- Clamps a wire against the back of a fixed copper tongue, 6 mm wide and 1.52 thick, when a screw draws it forward.
- Datums: the screw's axis and the tongue's front face.
- Screw: M5 x 0.8. Its tip bears on the tongue, and its thread runs 9.4 mm forward from there.
- Wires up to 6.9 mm across, or comb pins 4 x 1.5 mm, enter behind the tongue, parallel to it.
- Pocket: 9.8 mm wide between its guides. Its rear wall is 10 mm behind the datum face. Along the wire there is 4.7 mm on one side of the axis and 6.5 on the other.
- 2 N m on the screw gives a pull of about 2 / (0.2 x 0.005) = 2,000 N.
- Indoors, -5 to 40 °C; 3,000,000 a year.

A closed ring has to pull 2,000 N and still carry a thread. I fold it from 1.21 mm steel strip. One layer would hold only 1.21 / 0.8 = 1.5 turns of M5, so the ends overlap at the front and the thread runs through both, for three turns.

Inside, the ring is 7.1 mm wide and opens 7.1 mm behind the tongue, which leaves 0.2 mm over the thickest wire. It travels 6.6 mm and closes to 0.5 mm, so thin pins are gripped too.

The rear strap bends between its legs. A thin wire loads its 8.3 mm span at the middle. The legs are 10 mm of the same strip and bend with it, so the corners take only 2,000 x 8.3 / 8 x 8.3 / (8.3 + 10) = 940 N mm, and the middle takes 2,000 x 8.3 / 4 - 940 = 3,210 N mm. On a section 10.8 x 1.21 mm that makes about 1,220 MPa. Soft DC01 would yield, so the cage is carbonitrided after tapping, then zinc plated, and baked at about 200 °C within four hours, because hydrogen from the plating can crack a hard case under load. The 10.8 mm height uses nearly all the pocket. The 2 N m is to be tested, on a thin wire too.

The model, in build123d:

```python
"""Cage. A folded ring; the thread runs through both layers of its lap"""

from build123d import *

DRAFT = 0.6
SCREW_D = 5
CAGE_T = 1.21
CAGE_R = 0.65
CAGE_X = 4.15
CAGE_H = 10.8
CAGE_LOW = 4.5
CAGE_PATH = [(3, -0.8), (-CAGE_X, -0.8), (-CAGE_X, 9.2), (CAGE_X, 9.2), (CAGE_X, -2.1), (-4.3, -2.1)]  # (x, y) from the screw's tip
O = (0, 0)


def discs(d, *centres):
    with BuildSketch(mode=Mode.PRIVATE) as sketch:
        with Locations(*centres):
            Circle(d / 2)
    return sketch.sketch


def band(path, t, r):
    """The section of a strip that is bent along a path."""
    with BuildSketch(mode=Mode.PRIVATE) as sketch:
        with BuildLine():
            FilletPolyline(path, radius=r + t / 2) if r else Line(path)
        trace(line_width=t)
    return sketch.sketch


def pad(profiles, start, end, mode=Mode.ADD, taper=DRAFT, true_at=None, plane=Plane.YZ, less=()):
    """Extrudes profiles from start to end along the plane's normal, narrowing by the draft as it goes."""
    with BuildPart(mode=Mode.PRIVATE) as feature:
        with BuildSketch(plane.offset(start)):
            add(profiles)
            for hole in less:
                add(hole, mode=Mode.SUBTRACT)
        extrude(amount=end - start, dir=plane.z_dir)
    neutral = Plane(plane.offset(start if true_at is None else true_at).origin, z_dir=plane.z_dir * (end - start))
    solids = [solid.draft([face for face in solid.faces() if abs(face.normal_at().dot(plane.z_dir)) < 0.5], neutral, taper) if taper else solid
              for solid in feature.solids()]
    if mode != Mode.PRIVATE:
        add(solids, mode=mode)
    return Part(solids)


def cut(profiles, start, end, **options):
    pad(profiles, start, end, Mode.SUBTRACT, **options)


with BuildPart() as cage:
    pad(band(CAGE_PATH, CAGE_T, CAGE_R), -CAGE_LOW, CAGE_H - CAGE_LOW, taper=0, plane=Plane.XY)
    cut(discs(SCREW_D, O), 0, 4, taper=0, plane=Plane.XZ)

result = cage.part
```
